- The part lies between a robot arm's foot and three folded supports, and closes the hollow foot from below.
- Datum: arm axis and the foot's sole; 0° is the foot's cable side.
- Foot, above: 149 mm across. Four M8 × 35 screws at 45°, 135°, 225° and 315° on a 132 mm circle pass 23.6 mm of foot and washer. Two 8 × 16 mm dowels, pressed into this part at 33° and 213° on that circle, stand 8 mm proud of it and slide into 8.1 mm holes in the foot.
- Supports, below: six M6 × 20 screws on a 55.6 mm radius, in pairs 30.3° either side of −32.5°, 87.5° and 207.5°. They pass 8.6 mm before reaching this part.
- Screw tips must not stand out on the far side.
- Handles turn beside it; stay within 93 mm of the axis.
- Load: 200 N m tilting, 200 N m twisting.
- The arm is carried by hand. 1,500 a year.

Both sets of screws have 11.4 mm left when they reach the disc. At 12 mm thick it takes all of that as thread, and every tip stops 0.6 mm short of the far face. The M8 and M6 holes can therefore be tapped straight through.

Aluminium is enough: 200 N m of tilt pulls about 1.1 kN on each of two M8 screws. A disc of this size weighs 0.77 kg, against 2.2 kg in steel, and somebody has to carry it.

It is a sawn slice of 6061 bar, faced and turned, then drilled. At 174 mm across it covers the whole foot and stays 6 mm inside the handles' limit. The two dowel holes are reamed and blind, 8.5 mm deep, so the pins cannot drop through. Six free 6.6 mm holes lie on a 160 mm circle.

The part in CadQuery (millimetres):

```python
"""Adapter disc."""

from math import atan2, degrees, hypot
import cadquery as cq

J1_POSE = -10
CLEAR = {2: 2.4, 2.5: 2.9, 3: 3.4, 4: 4.5, 5: 5.5, 6: 6.6, 8: 9}  # ISO 273 medium
BASE_TURN = -22.5
DISC_D = 174
DISC = 12
SPARE_CIRCLE, SPARE_START = 160, 35
SHELF_HOLE = (48, 28)
FOOT_CIRCLE = 132
FOOT_DOWEL = 8
FOOT_DOWEL_ANGLE = 33

shelf_radius = hypot(*SHELF_HOLE)
shelf_angle = degrees(atan2(SHELF_HOLE[1], SHELF_HOLE[0]))
shelf_turn = BASE_TURN + J1_POSE

disc = (
    cq.Workplane("XY")
    .circle(DISC_D / 2)
    .extrude(-DISC)
    .faces(">Z").edges().chamfer(1)
    .faces("<Z").edges().chamfer(0.5)
)

result = (
    cq.Workplane("XY")
    .add(disc.val())
    # foot screws, M8
    .polarArray(FOOT_CIRCLE / 2, 45, 360, 4)
    .hole(8)
    # shelf screws, M6
    .polarArray(shelf_radius, shelf_turn + shelf_angle, 360, 3)
    .hole(6)
    .polarArray(shelf_radius, shelf_turn - shelf_angle, 360, 3)
    .hole(6)
    # spare holes
    .polarArray(SPARE_CIRCLE / 2, SPARE_START, 360, 6)
    .hole(CLEAR[6])
    # foot dowels
    .polarArray(FOOT_CIRCLE / 2, FOOT_DOWEL_ANGLE, 360, 2)
    .cskHole(FOOT_DOWEL, FOOT_DOWEL + 0.6, 90, depth=FOOT_DOWEL + 0.5)
)
```
